- The upper shell of a micro servo: it mounts the servo and carries the output's upper bearing.
- Datum: body centre; y along the body, z up. It sits on the case at z = 15.3, over a round-ended deck 9.98 × 20.98 mm, 0.4 high.
- Mount: face at z = 17.4, 2 mm screws 28.6 mm apart along y; cut-out below 23.3 × 12.4 mm.
- Bearing: 8 × 2 mm, axis y = 5.5, from z = 22.9; thin outer ring, inner ring 5.9 mm across turns. Load 43 N.
- Spline: 4.9 mm, top z = 29, at least 3 mm showing.
- Gear pin: 1 mm, y = -0.5, up to z = 23.95. Gears sweep up to 4.9 mm round both axes; the top one on the pin needs a thrust face at z = 21.4. A motor pinion, 2.1 mm across, turns at y = -5.75, up to z = 16.8.
- Stop: a 35° lug, radius 4.85, top z = 22.65, facing +y at neutral, halts at ±95° under 0.147 N m.
- Case screws: 1.2 mm, from below at (±4.7, ±10.15), up to z = 19.
- Flat for a 10.1 × 6.3 mm label, seen from above.
- 50,000 yearly.

Mount, bearing seat, stop and screw threads in one light shell, at this volume, point to injection moulding; PA6-GF30 has the stiffness. Everything inside opens downward, so a straight-pull tool parted under the tabs makes it, with 2° of draft on the outside of shoulder and tabs, 1° on the turret and 0.5° in the gear room.

A full press could close the bearing's thin ring onto its balls. The seat is 8.1 mm, with eight ribs 0.4 mm wide that stand 0.02 mm into the ring. A 6.6 mm relief above clears the inner ring.

The stop is a 225° track: 190° of travel plus the 35° lug. The lug lands flat on about 1 mm², so 33 N at stall gives some 33 MPa. The turret is 11.4 mm across its top, which leaves 0.8 mm of wall outside the track.

Tabs are 2.5 mm thick. The pin's hole is 0.99 mm for a press. Screw pilots are 1.0 mm and 4.2 mm deep, so the screws cannot bottom.

The model, in FreeCAD:

```python
"""Top cover."""

import math
import FreeCAD as App
import Part
from FreeCAD import Vector

LENGTH, WIDTH, CORNER_R = 22.9, 12, 0.8
HIGH_SEAM_Z = 15.3
SHOULDER_Z = 22.3
TURRET_Z = 25.7
WALL = 0.8
INNER_DRAFT = 0.5
LEAD_IN, INNER_R = 0.15, 0.25
STAGE_1_FACE, STAGE_2_FACE, STAGE_3_FACE = 0.7, 0.8, 1.0
STAGE_4_MODULE, STAGE_4_PINION, STAGE_4_WHEEL, STAGE_4_FACE = 0.3, 9, 31, 2.0
WHEEL_GAP = 0.25  # between wheels that pass over each other
END_PLAY = 0.15  # under the moulded cover: of the two gears on the pin, and of the output between its bearings
PINION_OVERHANG = 0.05  # above the wheel that it drives
OUTPUT_Y = 5.5
PIN_Y = OUTPUT_Y - STAGE_4_MODULE * (STAGE_4_PINION + STAGE_4_WHEEL) / 2
TRAVEL, OVERTRAVEL = 90, 5  # each way: the most that the controller drives, and from there to the stop
UPPER_BEARING = (5, 8, 2)  # MR85: bore, outside, width; static rating 120 N
PIN_D, GEAR_PIN_LENGTH = 1, 10  # ISO 8734
PIN_PRESS = 0.01
SCREW_X = 4.7
SCREW_Y = 10.15
SCREW_HOLE_D = 1.3
SCREW_PILOT_D = 1
SCREW_PILOT_DEPTH = 4.2
SCREW_PLACES = [(i * SCREW_X, j * SCREW_Y) for j in (-1, 1) for i in (-1, 1)]
SPIGOT_HEIGHT = 0.4
BOSS_HEIGHT = 0.15
PIN_GRIP = 1.9
DECK_Z = HIGH_SEAM_Z + SPIGOT_HEIGHT
GEAR_1_Z = DECK_Z + BOSS_HEIGHT
GEAR_2_Z = GEAR_1_Z + STAGE_1_FACE + WHEEL_GAP
GEAR_3_Z = GEAR_2_Z + STAGE_2_FACE + WHEEL_GAP
OUTPUT_Z = GEAR_3_Z + STAGE_3_FACE + WHEEL_GAP
CEILING_Z = OUTPUT_Z + STAGE_4_FACE + PINION_OVERHANG + WHEEL_GAP
GEAR_PIN_Z = GEAR_1_Z - PIN_GRIP
COVER_DRAFT, EDGE_R = 2, 0.2
TAB_Z, TAB_THICKNESS, TAB_SPAN, TAB_HOLE_D, TAB_HOLE_PITCH = 17.4, 2.5, 32.2, 2.2, 28.6
TURRET_D, LOBE_D, LOBE_BLEND_R, TURRET_DRAFT, SHAFT_HOLE_D = 11.4, 5.1, 0.5, 1, 5.3
SLOPE_Y, SLOPE_BLEND_R, NOSE_Z = -3, 15, 21.1
PAD_WIDTH, PAD_FRONT_Y, PAD_SIDE_ANGLE, PAD_FRONT_ANGLE = 10.9, -10.2, 10, 28
LABEL_WIDTH, LABEL_LENGTH, LABEL_R, LABEL_Y, FILM = 10.1, 6.3, 0.4, -6.55, 0.1
GEAR_ROOM_D, ROOM_SLOPE_Y, ROOM_NOSE_Z = 10.1, -2.4, 20.3
TRACK_D, BEARING_RELIEF_D = 9.9, 6.6
RIB_COUNT, RIB_WIDTH, RIB_LEAD_IN = 8, 0.4, 0.3  # crush ribs in the seat of the upper bearing
RIB_CRUSH, SEAT_PLAY = 0.02, 0.05  # a side, at the ribs and between them: a light press, so that the thin ring keeps its clearance
UPPER_BEARING_Z = TURRET_Z - WALL - UPPER_BEARING[2]
LUG_ANGLE = 35
UP = Vector(0, 0, 1)


def tan(degrees):
    return math.tan(math.radians(degrees))


def prism_across(points, reach):
    """A prism along x, so far each way, from its (y, z) profile."""
    corners = [Vector(-reach, y, z) for y, z in points]
    return Part.Face(Part.makePolygon(corners + corners[:1])).extrude(Vector(2 * reach, 0, 0))


def prism_along(points, reach):
    """A prism along y, so far each way, from its (x, z) profile."""
    corners = [Vector(x, -reach, z) for x, z in points]
    return Part.Face(Part.makePolygon(corners + corners[:1])).extrude(Vector(0, 2 * reach, 0))


def trapezoid(bottom, top, bottom_z, top_z):
    """A symmetrical profile from its half widths."""
    return [(-bottom, bottom_z), (bottom, bottom_z), (top, top_z), (-top, top_z)]


def arc(x, y, z, radius, start, end):
    """A level arc about a point, from one bearing to another."""
    points = []
    for angle in (start, (start + end) / 2, end):
        a = math.radians(angle)
        points.append(Vector(x + radius * math.cos(a), y + radius * math.sin(a), z))
    return Part.Arc(*points).toShape()


def rounded_rectangle(width, length, radius, z, y=0):
    dx, dy = width / 2 - radius, length / 2 - radius
    corners = ((dx, dy, 0), (-dx, dy, 90), (-dx, -dy, 180), (dx, -dy, 270))
    arcs = [arc(cx, y + cy, z, radius, a, a + 90) for cx, cy, a in corners]
    edges = []
    for a, b in zip(arcs, arcs[1:] + arcs[:1]):
        edges += [a, Part.makeLine(a.Vertexes[-1].Point, b.Vertexes[0].Point)]
    return Part.Wire(edges)


def countersunk_hole(x, y, z, radius, sink_radius, depth, angle):
    """A cutter for a blind hole that goes up from z."""
    place = Vector(x, y, z)
    sink = Part.makeCone(sink_radius, radius, (sink_radius - radius) / tan(angle / 2), place)
    return Part.makeCylinder(radius, depth, place).fuse(sink)


def turret_outline(z, growth):
    """The outline of the turret, with the lobe over the gear pin blended into it."""
    span = OUTPUT_Y - PIN_Y
    to_turret, to_lobe = TURRET_D / 2 + LOBE_BLEND_R, LOBE_D / 2 + LOBE_BLEND_R
    drop = (to_turret ** 2 + span ** 2 - to_lobe ** 2) / (2 * span)
    x, y = math.sqrt(to_turret ** 2 - drop ** 2), OUTPUT_Y - drop
    a = math.degrees(math.atan2(-drop, x))
    b = math.degrees(math.atan2(y - PIN_Y, x))
    return Part.Wire([
        arc(0, OUTPUT_Y, z, TURRET_D / 2 + growth, a, 180 - a),
        arc(-x, y, z, LOBE_BLEND_R - growth, -a, -b),
        arc(0, PIN_Y, z, LOBE_D / 2 + growth, 180 - b, 360 + b),
        arc(x, y, z, LOBE_BLEND_R - growth, 180 + b, 180 + a),
    ])


def tab_plate():
    """Both tabs in one drafted plate with rounded corners."""
    tab_top_z = TAB_Z + TAB_THICKNESS
    inset = TAB_THICKNESS * tan(COVER_DRAFT)
    dx, dy = WIDTH / 2 - CORNER_R, TAB_SPAN / 2 - CORNER_R
    plate = prism_along(trapezoid(WIDTH / 2, WIDTH / 2 - inset, TAB_Z, tab_top_z), dy)
    parts = [prism_across(trapezoid(TAB_SPAN / 2, TAB_SPAN / 2 - inset, TAB_Z, tab_top_z), dx)]
    for x, y, angle in ((dx, dy, 0), (-dx, dy, 90), (-dx, -dy, 180), (dx, -dy, 270)):
        corner = Part.makeCone(CORNER_R, CORNER_R - inset, TAB_THICKNESS, Vector(x, y, TAB_Z), UP, 90)
        corner.rotate(Vector(x, y, 0), UP, angle)
        parts.append(corner)
    plate = plate.fuse(parts).removeSplitter()
    return plate.makeFillet(EDGE_R, [e for e in plate.Edges if e.CenterOfMass.z > tab_top_z - EDGE_R])


def top_cover_outside():
    """The top cover before it is hollowed: skirt, tabs, sloping shoulder, label pad, turret and lobe."""
    tab_top_z = TAB_Z + TAB_THICKNESS
    inset = (SHOULDER_Z - TAB_Z) * tan(COVER_DRAFT)
    cover = prism_across(trapezoid(LENGTH / 2, LENGTH / 2 - inset, TAB_Z, SHOULDER_Z), WIDTH)
    cover = cover.common(prism_along(trapezoid(WIDTH / 2, WIDTH / 2 - inset, TAB_Z, SHOULDER_Z), LENGTH))
    cover = cover.cut(prism_across([(SLOPE_Y, SHOULDER_Z), (-LENGTH / 2, SHOULDER_Z), (-LENGTH / 2, NOSE_Z)], WIDTH)).removeSplitter()
    cover = cover.makeFillet(SLOPE_BLEND_R, [e for e in cover.Edges if abs(e.CenterOfMass.y - SLOPE_Y) < EDGE_R])
    cover = cover.makeFillet(EDGE_R, [e for e in cover.Edges if e.CenterOfMass.z > TAB_Z + EDGE_R
                                      and (abs(e.CenterOfMass.x) > EDGE_R or abs(e.CenterOfMass.y) > LENGTH / 2 - WALL)])

    cover = cover.fuse(tab_plate()).removeSplitter()
    skirt = Part.Face(rounded_rectangle(WIDTH, LENGTH, CORNER_R, HIGH_SEAM_Z)).extrude(UP * (TAB_Z - HIGH_SEAM_Z))
    cover = cover.fuse(skirt).removeSplitter()

    pad_z = NOSE_Z - EDGE_R
    drop = SHOULDER_Z - pad_z
    pad = prism_across([(PAD_FRONT_Y - drop * tan(PAD_FRONT_ANGLE), pad_z), (PIN_Y, pad_z), (PIN_Y, SHOULDER_Z), (PAD_FRONT_Y, SHOULDER_Z)], WIDTH)
    pad = pad.common(prism_along(trapezoid(PAD_WIDTH / 2 + drop * tan(PAD_SIDE_ANGLE), PAD_WIDTH / 2, pad_z, SHOULDER_Z), LENGTH))
    pad = pad.makeFillet(EDGE_R, [e for e in pad.Edges if e.CenterOfMass.z > NOSE_Z and e.CenterOfMass.y < SLOPE_Y])
    cover = cover.fuse(pad).removeSplitter()

    turret = Part.makeLoft([turret_outline(tab_top_z, (TURRET_Z - tab_top_z) * tan(TURRET_DRAFT)),
                            turret_outline(TURRET_Z, 0)], True, True)
    turret = turret.makeFillet(EDGE_R, [e for e in turret.Edges if e.CenterOfMass.z > TURRET_Z - EDGE_R])
    cover = cover.fuse(turret).removeSplitter()

    label = Part.Face(rounded_rectangle(LABEL_WIDTH + FILM, LABEL_LENGTH + FILM, LABEL_R, SHOULDER_Z, LABEL_Y))
    return cover.cut(label.extrude(UP * -FILM))


bore_r, rib_r, seat_top_z = UPPER_BEARING[1] / 2 + SEAT_PLAY, UPPER_BEARING[1] / 2 - RIB_CRUSH, UPPER_BEARING_Z + UPPER_BEARING[2]
rib = prism_along([(bore_r + SEAT_PLAY, UPPER_BEARING_Z), (bore_r + SEAT_PLAY, seat_top_z), (rib_r, seat_top_z), (rib_r, UPPER_BEARING_Z + RIB_LEAD_IN)],
                  RIB_WIDTH / 2)
rib.translate(Vector(0, OUTPUT_Y, 0))

room_r = GEAR_ROOM_D / 2
room_top_r = room_r - (CEILING_Z - HIGH_SEAM_Z) * tan(INNER_DRAFT)
room_end = Part.makeCone(room_r, room_top_r, CEILING_Z - HIGH_SEAM_Z, Vector(0, OUTPUT_Y, HIGH_SEAM_Z), UP, 180)
room = prism_along(trapezoid(room_r, room_top_r, HIGH_SEAM_Z, CEILING_Z), OUTPUT_Y)
room = room.fuse([room_end, room_end.rotated(Vector(0, 0, 0), UP, 180)]).removeSplitter()
room = room.cut(prism_across([(ROOM_SLOPE_Y, CEILING_Z), (-LENGTH / 2, CEILING_Z), (-LENGTH / 2, ROOM_NOSE_Z)], WIDTH)).removeSplitter()
room = room.makeFillet(INNER_R, [e for e in room.Edges if e.CenterOfMass.z > ROOM_NOSE_Z and abs(e.CenterOfMass.y - ROOM_SLOPE_Y) > INNER_R])
# Track of the stop lug, whose flanks meet its ends face to face
track_angle = 2 * (TRAVEL + OVERTRAVEL) + LUG_ANGLE
track = Part.makeCylinder(TRACK_D / 2, UPPER_BEARING_Z - OUTPUT_Z, Vector(0, OUTPUT_Y, OUTPUT_Z), UP, track_angle)
track.rotate(Vector(0, OUTPUT_Y, 0), UP, 90 - track_angle / 2)
# Seat of the upper bearing; its floor bears on the outer ring only.
seat_place = Vector(0, OUTPUT_Y, CEILING_Z)
seat = Part.makeCone(bore_r + (seat_top_z - CEILING_Z) * tan(INNER_DRAFT), bore_r, seat_top_z - CEILING_Z, seat_place)
relief = Part.makeCylinder(BEARING_RELIEF_D / 2, seat_top_z + END_PLAY - CEILING_Z, seat_place)
shaft_hole = Part.makeCylinder(SHAFT_HOLE_D / 2, TURRET_Z - CEILING_Z, seat_place)
seat = seat.fuse([relief, shaft_hole]).removeSplitter()
room = room.fuse(track).removeSplitter().fuse(seat).removeSplitter()

cover = top_cover_outside().cut(room)
ribs = [rib.rotated(Vector(0, OUTPUT_Y, 0), UP, i * 360 / RIB_COUNT) for i in range(RIB_COUNT)]
cover = cover.fuse(ribs).removeSplitter()
holes = [countersunk_hole(0, PIN_Y, CEILING_Z, (PIN_D - PIN_PRESS) / 2, PIN_D / 2 + LEAD_IN, GEAR_PIN_Z + GEAR_PIN_LENGTH - CEILING_Z, 90)]
for x, y in SCREW_PLACES:
    holes.append(countersunk_hole(x, y, HIGH_SEAM_Z, SCREW_PILOT_D / 2, SCREW_HOLE_D / 2, SCREW_PILOT_DEPTH, 60))
for y in (-TAB_HOLE_PITCH / 2, TAB_HOLE_PITCH / 2):
    holes.append(Part.makeCylinder(TAB_HOLE_D / 2, TAB_THICKNESS, Vector(0, y, TAB_Z)))
cover = cover.cut(holes)

result = cover.removeSplitter()
Part.show(result)
```
